A small robot car turns by dragging its wheels sideways over floors and printed mats, and this tyre does the gripping. It goes by hand onto a plastic rim with a bed 46.6 mm in diameter and 23 wide, between two flanges of 50 mm diameter, each 1.5 thick. Four ribs, 1.2 wide and 0.8 high, run across the bed. The axle is 33 mm above the floor, and the nearest part of the chassis, a screw head, stands 14.6 mm inboard of the wheel's middle. Each tyre carries 2.7 N, passes on up to 0.08 N m, and must not creep round or come off the rim. Worn ones are replaced alone. That makes 16,000 a year.

Grip on smooth floors and a fit by stretching both ask for soft rubber, here natural rubber. The two beads, 1.8 mm wide, have a free bore of 45.6 mm, so the bed stretches them by about 2 %. Notches over the rim's four ribs carry the torque, so the tyre doesn't rely on friction alone.

The tyre is 66 mm across and 26 wide, flush with the rim's faces. Between the beads it is hollow, with a wall of 1.8 mm under the tread, which saves rubber and lets the tread give a little. The sidewalls sit close over the flanges.

The tread is 0.8 mm deep: hooks and U-shaped ribs, repeated 24 times, with edges both along and across the direction of rolling, since the tyre is dragged both ways. Such a pattern can't leave a mould sideways, so four segments with six repeats each draw out radially between two side plates. The tyre is then stripped off the core.

CAD program (CadQuery, mm):

```python
"""Tyre."""

import math
import cadquery as cq

TYRE_D, TYRE_W, TYRE_WALL = 66, 26, 1.8
TREAD_DEPTH, TREAD_REPEATS = 0.8, 24
RIM_D, FLANGE_T = 50, 1.5
BEAD_R = 23.3
BEAD_STRETCH = 0.5
BEAD_KEYS, KEY_W, KEY_H = 4, 1.2, 0.8
TREAD_HOOK = [(-3.5, -1.9), (-0.6, -1.9), (-0.6, 3.1), (3.0, 4.7), (0.6, 7.1), (-3.5, 5.2)]
TREAD_HOOK_GROOVE = [(-2.5, -0.9), (-1.6, -0.9), (-1.6, 3.8), (1.2, 5.0), (0.4, 5.9), (-2.5, 4.6)]
TREAD_OUTER_U = [(-3.8, 14), (-3.8, 9.7), (-0.9, 7.0), (3.8, 9.1), (3.8, 14), (2.8, 14), (2.8, 9.8), (-0.7, 8.2), (-2.8, 10.1), (-2.8, 14)]
TREAD_INNER_U = [(-1.9, 14), (-1.9, 10.5), (-0.5, 9.2), (1.9, 10.3), (1.9, 14), (0.9, 14), (0.9, 10.9), (-0.3, 10.4), (-0.9, 10.9), (-0.9, 14)]
TREAD_U_SHIFT = 4.6


def bead_keys():
    """Ribs across the rim's bed, which key the tyre's beads.."""
    return cq.Workplane("XY").polarArray(BEAD_R, 0, 360, BEAD_KEYS).rect(2 * KEY_H, KEY_W)


def tread_repeat():
    """The ribs of one repeat of the maze tread, pointing to +x."""
    r, w = TYRE_D / 2, TYRE_W / 2
    ribs = cq.Workplane("XY")
    for side in (1, -1):
        hook = (
            cq.Workplane("YZ")
            .workplane(offset=r - 3.2)
            .polyline([(side * u, side * v) for u, v in TREAD_HOOK])
            .close()
            .polyline([(side * u, side * v) for u, v in TREAD_HOOK_GROOVE])
            .close()
            .extrude(4)
        )
        ribs = ribs.union(hook)
        for rib in (TREAD_OUTER_U, TREAD_INNER_U):
            u_rib = (
                cq.Workplane("YZ")
                .workplane(offset=r - 3.2)
                .polyline([(side * u, side * v) for u, v in rib])
                .close()
                .extrude(4)
                .rotate((0, 0, 0), (0, 0, 1), side * math.degrees(TREAD_U_SHIFT / r))
            )
            ribs = ribs.union(u_rib)
    layer = (
        cq.Workplane("XZ")
        .polyline([(r - 3, 0.6 - w), (r - 1.5, 0.2 - w), (r, 2 - w), (r, w - 2), (r - 1.5, w - 0.2), (r - 3, w - 0.6), (r - 1.4, w - 3), (r - 1.4, 3 - w)])
        .close()
        .revolve(360, (0, 0, 0), (0, 1, 0))
    )
    return ribs.intersect(layer)


r, w, bead = TYRE_D / 2 - TREAD_DEPTH, TYRE_W / 2, TYRE_W / 2 - FLANGE_T
seat, lip, hollow = BEAD_R - BEAD_STRETCH, RIM_D / 2 + 0.05, r - TYRE_WALL  # the beads are stretched onto the rim
tyre = (
    cq.Workplane("XZ")
    .moveTo(hollow, 0)
    .lineTo(hollow, w - 4.2)
    .radiusArc((hollow - 2, w - 2.2), -2)
    .lineTo(lip, bead - 1.8)
    .lineTo(seat, bead - 1.8)
    .lineTo(seat, bead)
    .lineTo(lip, bead)
    .lineTo(lip, w - 0.3)
    .threePointArc((lip + 2.3, w), (r - 2.4, w - 0.3))
    .radiusArc((r, w - 3), 2.8)
    .lineTo(r, 0)
    .mirrorX()
    .revolve(360, (0, 0, 0), (0, 1, 0))
)
tyre = tyre.cut(bead_keys().extrude(w, both=True))

ribs = tread_repeat().val()
tread = cq.Workplane("XY").polarArray(0, 0, 360, TREAD_REPEATS).eachpoint(lambda loc: ribs.moved(loc))

result = tyre.union(tread)
```
